Under the side of a cupboard that adjoins a chest, this bottom rail runs from front stile to back stile, 330 mm apart, and stands on a foot shared by both cases. Dimensions are from its front end, the outer side and the foot's top. Each stile has two 8 mm dowel holes, 13 deep, 17 in at heights 24 and 40. The foot has dowels 13 in, at 105 and 225 along, standing 12 to 13 mm proud. A 4 mm side panel comes down to height 43, lying 4 in from the outside; the cupboard's floor rests at height 50, from 9 in. The foot touches the ground only from 120 mm along, so a child on a chest drawer can press up to 600 N on the front end. We need 200 a year, for indoor use.

The front end overhangs the ground contact by 120 mm. If the sill took the whole 600 N alone, it would see 72 N m. A beech section 26 mm wide and 50 high carries that at under 10 N/mm², even with the groove and the dowel holes taken off.

The 26 mm width leaves a broad ledge for the floor board inside the panel. The panel's groove is 4.4 mm wide and 8 deep in the top face, which gives 1 mm under the panel's edge.

The piece is sawn from grooved strip, so the groove runs out at both ends. A jig bores two holes 19 mm deep in each end and two 13 mm deep in the underside for the foot. Glue faces stay bare when it is painted.

The model, in CadQuery:

```python
"""Middle sill: x from its outer side, y from the middle of its length, z from the foot's top."""

import cadquery as cq

DEPTH = 400
FRONT_T, BACK_T, SIDE_T = 40, 18, 26  # thickness of the front, back and side frames
RAIL_H = 50
PLY, LIP, GROOVE = 4, 4, 8  # side panel, the wood outside it, and the groove's depth
PLAY = 0.4
BACK_PLY = 12
BACK_Y = DEPTH - BACK_PLY - BACK_T
SIDE_L = BACK_Y - FRONT_T
DOWEL_D = 8
SHALLOW = 13
DEEP = 19
RAIL_Z = (24, 40)
SIDE_X = 17
MIDDLE_PITCH = 120
SIDE_DOWELS = [(SIDE_X, z) for z in RAIL_Z]


def side_member():
    piece = cq.Workplane("XY").box(SIDE_T, SIDE_L, RAIL_H, centered=(False, True, False))
    for s in (-1, 1):
        bores = (
            cq.Workplane("XZ", origin=(0, s * SIDE_L / 2, 0))
            .pushPoints(SIDE_DOWELS)
            .circle(DOWEL_D / 2)
            .extrude(s * DEEP)
        )
        piece = piece.cut(bores)
    return piece


def grooved_member():
    groove = (
        cq.Workplane("XY", origin=(LIP, 0, RAIL_H - GROOVE))
        .box(PLY + PLAY, SIDE_L, GROOVE, centered=(False, True, False))
    )
    return side_member().cut(groove)


middle_bores = (
    cq.Workplane("XY")
    .pushPoints([(SIDE_T / 2, s * MIDDLE_PITCH / 2) for s in (-1, 1)])
    .circle(DOWEL_D / 2)
    .extrude(SHALLOW)
)

result = grooved_member().cut(middle_bores)
```
